This board is the body of a 9 g solar insect, and it carries everything else. Take the middle of its underside as datum, with x forward.

- On top lie four solar cells, filling x = -18 to 21 and y = ±10.75. Clear resin is poured over them.
- The string's two end ribbons, 1.5 x 0.1 mm, come down at x = 20, y = ±11.6, and are soldered underneath.
- A 12 mm motor is stuck to the underside at x = -20, and the board feeds its two leads, which are soldered underneath at x = -2, y = ±11.25.
- Ahead of the cells, a glue bead for the feelers takes 4.5 mm of the top.
- Wire legs are glued underneath. They start to yield at 0.5 N sideways on a foot, 36 mm below.

Keep within 66 x 60 mm. It is used dry, in full sun. We need 3,000 a year.

The board must insulate, take a soldering iron and stay flat under brittle cells, so it is FR4, etched on the underside and routed to shape.

Bare FR4 would leave 22 mm open between each ribbon and its lead, and the motor without current. So the underside has two copper tracks, 2.5 mm wide and 0.035 mm thick, along y = ±11.25, each from a slot at x = 20 to a lead's place at x = -2. Solder resist covers them, but for a bare pad 3 mm long at both ends. The pads are centred on those places, so the copper runs from x = -3.5 to 21.5. The tracks stay 0.5 mm from the board's long edges.

Width follows from the cells. Each slot is 1 mm wide and runs from y = 11.1 to 12.1, which leaves 0.35 mm to the cells. A web of 0.9 mm outside it brings the board to 26 mm. The slots are 2.2 mm long, so the ribbon has about 0.35 mm at each end.

At 60 mm long, the board reaches 4 mm behind the motor. In front it leaves 9 mm ahead of the cells, half of it for the feelers' bead.

One millimetre of thickness is ample. A leg at yield puts in 0.5 N x 36 mm = 18 N mm. Across the slots the section is 24 mm wide, with a modulus of 24 x 1² / 6 = 4 mm3, so the stress is 4.5 MPa.

The part in build123d (millimetres):

```python
"""Backing board."""

from build123d import *

PANEL_L = 60
PANEL_W = 26
BOARD_T = 1
BUS_X = 20
SLOT_L, SLOT_W, SLOT_Y = 2.2, 1, 11.6  # for the end ribbons, outside the cells
TRACK_W, TRACK_T = 2.5, 0.035  # copper, on the underside only
TRACK_Y = 11.25  # copper stays 0.5 from the routed edge
PAD_X = -2  # for the motor's leads
PAD_L = 3  # all four pads; solder resist, not drawn, covers the copper between them
SLOT_PLACES = [Location((BUS_X, side * SLOT_Y, 0), (0, 0, 90 - 90 * side)) for side in (-1, 1)]

with BuildPart() as board:
    with BuildSketch():
        Rectangle(PANEL_L, PANEL_W)
        with Locations(*SLOT_PLACES):
            SlotOverall(SLOT_L, SLOT_W, mode=Mode.SUBTRACT)
    extrude(amount=BOARD_T)
    with BuildSketch():  # the tracks, open at the slots
        with Locations(*[((PAD_X + BUS_X) / 2, side * TRACK_Y) for side in (-1, 1)]):
            Rectangle(BUS_X - PAD_X + PAD_L, TRACK_W)
        with Locations(*SLOT_PLACES):
            SlotOverall(SLOT_L, SLOT_W, mode=Mode.SUBTRACT)
    extrude(amount=-TRACK_T)

result = board.part
```
